Design the rotating housing of a small outrunner motor, 4,000 a year. Heights are from the motor's mounting face. It carries a steel ring, 27.14 mm outside, 24.34 inside and 8.7 high, with its top at 14.3. Inside the ring are fourteen magnets, 1 mm thick, each spanning 22 degrees, whose ends rise to 15.0; the bell has to space them evenly. A shaft, 5.03 mm at its seat, is pressed in, with a 6.5 mm collar whose top is at 16.5. The propeller is clamped on a face at 19.3 and must not slip at 0.27 N m. The coils, 22 mm across with the stator, end at 15.9 and need cooling air. Leads below reach up to 3.8. It turns at up to 52,800 rpm, in dust and grass.

Balance at this speed asks for one piece turned true about the shaft, so I turn it from 7075-T6 bar, then mill the openings and anodise it. The bore is 27.18 mm, which leaves 0.02 mm of glue all round the ring. The skirt is only 0.5 mm thick, because the steel ring carries itself and the magnets. It ends at 5.2 mm, clear of the leads.

The top is 1.5 mm thick and starts at 16.5, 0.6 above the coils. Six spokes, 1.3 mm wide, leave it open for air. At peak torque each takes about 3.5 N at its outer end; over 7.2 mm that bends it to some 60 MPa, which 7075 bears with ease. Fourteen pockets, 0.7 mm deep, hold the magnets' ends, and the teeth between them also stop the ring at its height. Six shallow grooves in the 11 mm seat bite into the propeller.

CAD program (CadQuery, mm):

```python
"""Motor bell."""

import math
import cadquery as cq

STATOR_D = 22
STATOR_H = 7
STATOR_Z = 7.3
AIR_GAP = 0.15
MAGNET_T = 1
POLES = 14
MAGNET_ARC = 22
POCKET_DEPTH, POCKET_D, POCKET_R, POCKET_ARC = 0.7, 26.5, 1, MAGNET_ARC + 0.5  # in the bell's lip, one for the end of each magnet
GLUE = 0.02
RING_T = 1.4
RING_BORE = STATOR_D + 2 * (AIR_GAP + MAGNET_T + GLUE)
RING_D = RING_BORE + 2 * RING_T
BELL_D, BELL_Z, BELL_TOP, BELL_FLOOR, BELL_LIP_D = 28.2, 5.2, 18, 16.5, 22.6
BELL_BORE = RING_D + 2 * GLUE
BELL_CHAMFER = 0.5
RIM_BREAK = 0.15
SPOKES, SPOKE_W, WINDOW_R, WINDOW_D, WINDOW_FLOOR = 6, 1.3, 1.1, 25.8, 16
SEAT_D, SEAT_Z, GRIP_W, GRIP_DEPTH = 11, 19.3, 2, 0.3
SHAFT_D = 5
LIP_Z = STATOR_Z + STATOR_H


def turned(points):
    """An (r, z) outline swept round the z axis."""
    return cq.Workplane("XZ").polyline(points).close().revolve(360, (0, 0, 0), (0, 1, 0))


def bell_window():
    """One opening between two spokes, lying about +x."""
    half = math.radians(180 / SPOKES)
    apex = SPOKE_W / 2 / math.sin(half)
    side = BELL_D * math.tan(half)
    height = SEAT_Z - WINDOW_FLOOR
    plane = cq.Workplane("XY", origin=(0, 0, WINDOW_FLOOR))
    wedge = plane.polyline([(apex, 0), (apex + BELL_D, -side), (apex + BELL_D, side)]).close().extrude(height)
    return (
        plane.circle(WINDOW_D / 2).circle(SEAT_D / 2 + 0.2).extrude(height)
        .intersect(wedge)
        .edges("|Z").filter(lambda e: abs(e.Center().y) > 0.1)
        .fillet(WINDOW_R)
    )


def magnet_pocket():
    """The seat of one magnet's end, lying about +x."""
    side = BELL_D * math.tan(math.radians(POCKET_ARC / 2))
    plane = cq.Workplane("XY", origin=(0, 0, LIP_Z))
    wedge = plane.polyline([(0, 0), (BELL_D, -side), (BELL_D, side)]).close().extrude(POCKET_DEPTH)
    return (
        plane.circle(POCKET_D / 2).extrude(POCKET_DEPTH)
        .intersect(wedge)
        .edges("|Z").filter(lambda e: abs(e.Center().y) > 0.1)
        .fillet(POCKET_R)
    )


r, bore, lip, hole = BELL_D / 2, BELL_BORE / 2, BELL_LIP_D / 2, SHAFT_D / 2
bell = turned([(bore + RIM_BREAK, BELL_Z), (r - RIM_BREAK, BELL_Z), (r, BELL_Z + RIM_BREAK), (r, BELL_TOP - BELL_CHAMFER), (r - BELL_CHAMFER, BELL_TOP), (SEAT_D / 2, BELL_TOP),
               (SEAT_D / 2, SEAT_Z), (hole, SEAT_Z), (hole, BELL_FLOOR), (lip, BELL_FLOOR), (lip, LIP_Z), (bore, LIP_Z), (bore, BELL_Z + RIM_BREAK)])

window = bell_window()
for i in range(SPOKES):
    bell = bell.cut(window.rotate((0, 0, 0), (0, 0, 1), i * 360 / SPOKES))

# the teeth left between these pockets space the magnets and stop the flux ring
pocket = magnet_pocket()
for i in range(POLES):
    bell = bell.cut(pocket.rotate((0, 0, 0), (0, 0, 1), i * 360 / POLES))

# grooves that make the seat bite the propeller
grips = (
    cq.Workplane("XY", origin=(0, 0, SEAT_Z - GRIP_DEPTH))
    .polarArray(SEAT_D / 2, 0, 360, SPOKES)
    .slot2D(2 + GRIP_W, GRIP_W)
    .extrude(GRIP_DEPTH)
)
result = bell.cut(grips)
```
